A hub closes each end of a hoist's rope drum, joins it to the shaft and anchors the rope. Datum: the drum's end face, outward positive.

- Steel drum: seat bored 84, 7 deep; 99 over its grooves.
- Shaft 20, with a key 6 wide and 25 long, its middle at 9.
- Peak torque 58 N m. The shaft is driven from one end, so the hub there can take nearly all of it.
- A 4 mm rope comes off the barrel at 100 pitch diameter and ends outside under two clamps. Each has two M5 screws 18 apart, centred on radius 45, 25 degrees either side of the point opposite the key.
- The ends wind with opposite hands but take the same hub.
- Frame: 30 outward, 84 from the axis.
- 60 a year.

The hub is turned from a slice of S355 bar, which welds well to the drum. A spigot 6 long centres it in the 84 bore. The boss, 40 across, runs out to 24 and leaves 6 to the frame. About 19 mm of straight key sits in the bore, so 58 N m presses on it with 122 MPa; S355 bar of this size yields at about 295. An M6 set screw bears on the key.

The flange is 138 across and 6 thick. It stands 19.5 above the grooves, which keeps the rope on the drum and leaves room for the rope's way out, a 20 mm hole on radius 53. There are two such holes, placed symmetrically, so one hub serves both hands.

After welding, both hubs are reamed in line, because separate bores would bind the shaft.

The part in FreeCAD (millimetres):

```python
"""Drum hub."""

import math
import FreeCAD as App
import Part
from FreeCAD import Vector

DRUM_SEAT = 84
HUB_D, HUB_T, HUB_BOSS, HUB_L, HUB_SPIGOT, HUB_SCREW = 138, 6, 40, 24, 6, 15
ROPE_HOLE_D, ROPE_HOLE_R, ROPE_HOLE_ANGLE = 20, 53, 80  # angles from the side opposite the key
CLAMP_R = 45
CLAMP_ANGLE = 25
CLAMP_PITCH = 18
SHAFT_D = 20
KEYWAY = {14: (5, 3, 2.3), 18: (6, 3.5, 2.8), 20: (6, 3.5, 2.8)}  # DIN 6885 by shaft: width, depth in the shaft and in the hub
SLIP = 0.04  # taken off a shaft that slides into its bore
LEAD = 0.5  # lead-in chamfer
SIDES = (-1, 1)


def polar(r, angle):
    return r * math.cos(math.radians(angle)), r * math.sin(math.radians(angle))


def rods(d, points, z0, z1):
    return [Part.makeCylinder(d / 2, z1 - z0, Vector(x, y, z0)) for x, y in points]


def turned(corners):
    """A body of revolution about z, from its half section (diameter, z)."""
    points = [Vector(d / 2, 0, z) for d, z in corners]
    face = Part.Face(Part.makePolygon(points + points[:1]))
    return face.revolve(Vector(0, 0, 0), Vector(0, 0, 1), 360)


def hub_keyway(d, z0, z1):
    width, _, depth = KEYWAY[d]
    return Part.makeBox(d / 2 + depth, width, z1 - z0, Vector(0, -width / 2, z0))


CLAMP_SCREWS = [polar(CLAMP_R + i * CLAMP_PITCH / 2, 180 + j * CLAMP_ANGLE) for i in SIDES for j in SIDES]
ROPE_HOLES = [polar(ROPE_HOLE_R, 180 + s * ROPE_HOLE_ANGLE) for s in SIDES]

spigot = DRUM_SEAT - 1.5 * SLIP
hub = turned([(SHAFT_D + 2 * LEAD, -HUB_SPIGOT), (spigot - 2, -HUB_SPIGOT), (spigot, 1 - HUB_SPIGOT), (spigot, 0), (HUB_D, 0), (HUB_D, HUB_T), (HUB_BOSS, HUB_T), (HUB_BOSS, HUB_L - 1),
              (HUB_BOSS - 2, HUB_L), (SHAFT_D + 2 * LEAD, HUB_L), (SHAFT_D, HUB_L - LEAD), (SHAFT_D, LEAD - HUB_SPIGOT)])
hub = hub.cut(hub_keyway(SHAFT_D, -HUB_SPIGOT, HUB_L))
hub = hub.cut(Part.makeCylinder(6 / 2, HUB_BOSS, Vector(0, 0, HUB_SCREW), Vector(1, 0, 0)))
hub = hub.cut(rods(ROPE_HOLE_D, ROPE_HOLES, -30, 30))
hub = hub.cut(rods(5, CLAMP_SCREWS, -30, 30))

result = hub
Part.show(result)
```
